Wheels guide a barbell's carriage along an upright steel rod, 25 mm thick. They run in facing pairs, one on each side of the rod. The datum is the rod's axis.

- Level axles, 29 mm to each side of the rod, on M10 bolts in a fork 58 mm wide inside.
- Two 6000 bearings a wheel (10 × 26 × 8), held 36 mm apart by a steel spacer on the bolt. The bolt's clamping force must not reach the balls.
- The wheel must also hold the rod against a push along its axle: about 150 N a wheel while the loaded bar hangs on the rack.
- Quiet, no grease on the rod, unheated rooms with changing damp.
- 12,000 a year.

Quiet running on bare steel, and 12,000 a year, point to injection-moulded acetal (POM). The push along the axle rules out a flat tread: the wheel is waisted, with a groove of 12.7 mm radius round the rod, whose radius is 12.5 mm.

Facing axles are 58 mm apart, so a diameter of 54 leaves 4 mm between the wheels. The length is 52, which leaves 3 mm a side in the fork.

Solid, it would sink and warp. Deep ring-shaped pockets from both ends leave 2.5 to 3 mm behind the groove's flanks, 4.5 mm at its floor and 2 mm round the bearings. The mould's halves part across the axle to free the groove, and two slides form the ends.

The bearing seats are bored afterwards, for a light press fit. Their shoulders are 35.4 mm apart, 0.6 less than the spacer, so acetal that swells with damp does not load the balls.

Swelling also rules out nylon (PA6), which would run as quietly. In ordinary room air PA6 grows about 0.7% from dry: the 25.92 mm seat would open by 0.18 mm, and a press of 0.08 would end 0.1 mm loose. In lasting damp, at about 1.3%, the groove's floor would grow by 0.2 mm, which is its whole gap to the rod. Acetal grows only about 0.2%. That is 0.05 mm at the seat, which leaves 0.03 of the press, and 0.03 mm at the groove's floor. The mould is cut for acetal's shrinkage, which is greater than nylon's.

The part in FreeCAD (millimetres):

```python
"""Guide wheel. Waisted to the guide rod and cored from both ends. The bearing seats are moulded with stock and then bored.
The origin is the wheel's middle and z its axle; the rod's axis runs along y at x = WHEEL_X."""

import FreeCAD as App
import Part
from FreeCAD import Vector

BAR = 25  # diameter of the guide rod
GRIP = 0.04
WHEEL_X = 29
WHEEL_D = 54
WHEEL_L = 52
WHEEL_BEARING = (10, 26, 8)  # bearing 6000: bore, outside, width
WHEEL_FLOAT = 0.6  # the spacer alone sets the bearings apart: the acetal swells between them without loading the balls

WHEEL_SEAT, WHEEL_SEAT_DEPTH = WHEEL_BEARING[1] - 2 * GRIP, WHEEL_BEARING[2] + WHEEL_FLOAT / 2
stock = 0

r, end, groove = WHEEL_D / 2, WHEEL_L / 2, BAR / 2 + 0.2
seat, floor = WHEEL_SEAT / 2, WHEEL_L / 2 - WHEEL_SEAT_DEPTH

profile = [
    (seat - 1.2, 0), (r, 0), (r, end), (r - 3, end), (r - 3.2, 14.8), (19.5, 12.3), (16.3, 8.5), (seat + 2.2, 8.5),
    (seat + 2, end), (seat - stock, end), (seat - 1.5 * stock, floor), (seat - 1, floor),
]
points = [Vector(x, 0, z) for x, z in profile]
half = Part.Face(Part.makePolygon(points + points[:1])).revolve(Vector(0, 0, 0), Vector(0, 0, 1), 360)
wheel = half.fuse(half.mirror(Vector(0, 0, 0), Vector(0, 0, 1))).removeSplitter()
rod_groove = Part.makeTorus(WHEEL_X, groove)

result = wheel.cut(rod_groove).removeSplitter()
Part.show(result)
```
